This post holds up the rear end of a small robot's gantry beam. Datum: centre of its foot end, x right, y back, z up.

- Foot plate at z 0 and beam at z 888: two M8 screws each, at x ±15, y 0.
- Two ties run forward from the face y -15, centred at z 115 and 610. Their ends have M8 threads at x ±15.
- Two cross ties run right from the face x 30, centred at z 50 and 540. Their M8 threads lie 15 above and below centre, at y 0.
- All tie screws go in from the opposite, outer faces.
- M6 fixings: back face, x -15, z 825 and 852; front face, x ±15, z 865. Cables are clipped on later.

The beam brings about 170 N down and 45 N m tipping to the right. Indoor use; 60 a year.

Many fixings on several faces, some of them added later, call for a slotted section. I saw 888 mm of 30 x 60 in 6063-T6 and anodise it. The M6 fixings then need only nuts in the slots.

Its two cores are 6.8 mm across, the tapping size for M8, and lie 30 mm apart. I tap both ends 16.5 mm deep for foot plate and beam.

For the forward ties I drill 9 mm holes from the back, with 14 mm counterbores 9 deep. The heads reach the slot's floor and 21 mm stays under them. For the cross ties the counterbore goes 39.5 mm in from the left, which leaves 20.5. One M8 x 35 screw therefore suits both, with at least 14 mm in the tie.

The cross ties are 490 mm apart, so they take the 45 N m as a couple of about 92 N.

The part in CadQuery (millimetres):

```python
"""Rear post."""

import cadquery as cq

SIDES = (-1, 1)
CLEAR, COUNTERBORE = 9, 14  # for M8 cap screws
CELL, MOUTH, LIP, ROOM, DEPTH, WEB, CORE = 30, 8.2, 2.2, 16.5, 9, 1.4, 6.8
CORE_THREAD = 8
CORES = (-CELL / 2, CELL / 2)
SEAT = CELL - DEPTH  # what a bolt passes when its head lies on a slot's floor
BEAM_TOP = 968
BEAM_UNDER = BEAM_TOP - CELL
LEG_FOOT = 50
TIE_Z, CROSS_TIE_Z = (165, 660), (100, 590)


def mirrored(half):
    """A symmetric outline from its right half."""
    return half + [(-x, y) for x, y in reversed(half)]


length = BEAM_UNDER - LEG_FOOT
half = CELL / 2
core_spots = [(x, 0) for x in CORES]

# Two cells wide in x, with six slots, two cores and a void between them
slot = (
    cq.Workplane("XY")
    .polyline(mirrored([
        (MOUTH / 2, half + 1),
        (MOUTH / 2, half - LIP),
        (ROOM / 2, half - LIP),
        (ROOM / 2, ROOM / 2 + WEB),
        (half - DEPTH - WEB, half - DEPTH),
    ]))
    .close()
    .extrude(length)
)

neck, belly, skin = half - ROOM / 2 - 1.8, DEPTH, half - 2
void = mirrored([
    (neck, -skin),
    (neck, neck - half + WEB),
    (belly, belly - half + WEB),
    (belly, half - belly - WEB),
    (neck, half - neck - WEB),
    (neck, skin),
])

eye = half - ROOM / 2 - 3.2
eyes = (
    cq.Workplane("XY")
    .rarray(2 * CELL - 3.2 - eye, CELL - 3.2 - eye, 2, 2)
    .rect(eye, eye)
    .extrude(length)
    .edges("|Z")
    .fillet(1)
)

post = (
    cq.Workplane("XY")
    .rect(2 * CELL, CELL)
    .extrude(length)
    .edges("|Z")
    .fillet(CELL / 15)
)
for side in SIDES:
    for turn in (0, 180, -90 * side):
        post = post.cut(slot.rotate((0, 0, 0), (0, 0, 1), turn).translate((side * half, 0, 0)))
post = (
    post.cut(eyes)
    .copyWorkplane(cq.Workplane("XY"))
    .polyline(void)
    .close()
    .cutThruAll()
    .copyWorkplane(cq.Workplane("XY"))
    .pushPoints(core_spots)
    .circle(CORE / 2)
    .cutThruAll()
)

# The cores are tapped M8 at both ends
post = (
    post.copyWorkplane(cq.Workplane("XY"))
    .pushPoints(core_spots)
    .circle(CORE_THREAD / 2)
    .cutBlind(16.5)
    .copyWorkplane(cq.Workplane("XY", origin=(0, 0, length)))
    .pushPoints(core_spots)
    .circle(CORE_THREAD / 2)
    .cutBlind(-16.5)
)

# Holes for cap screws; SEAT stays under the heads for the forward ties, and 0.5 less for the cross ties
post = (
    post.copyWorkplane(cq.Workplane("ZX", origin=(0, half, -LEG_FOOT)))
    .pushPoints([(z, x) for x in CORES for z in TIE_Z])
    .cboreHole(CLEAR, COUNTERBORE, CELL - SEAT)
    .copyWorkplane(cq.Workplane("ZY", origin=(-CELL, 0, -LEG_FOOT)))
    .pushPoints([(z + dz, 0) for dz in CORES for z in CROSS_TIE_Z])
    .cboreHole(CLEAR, COUNTERBORE, 2 * CELL - (SEAT - 0.5))
)

result = post
```
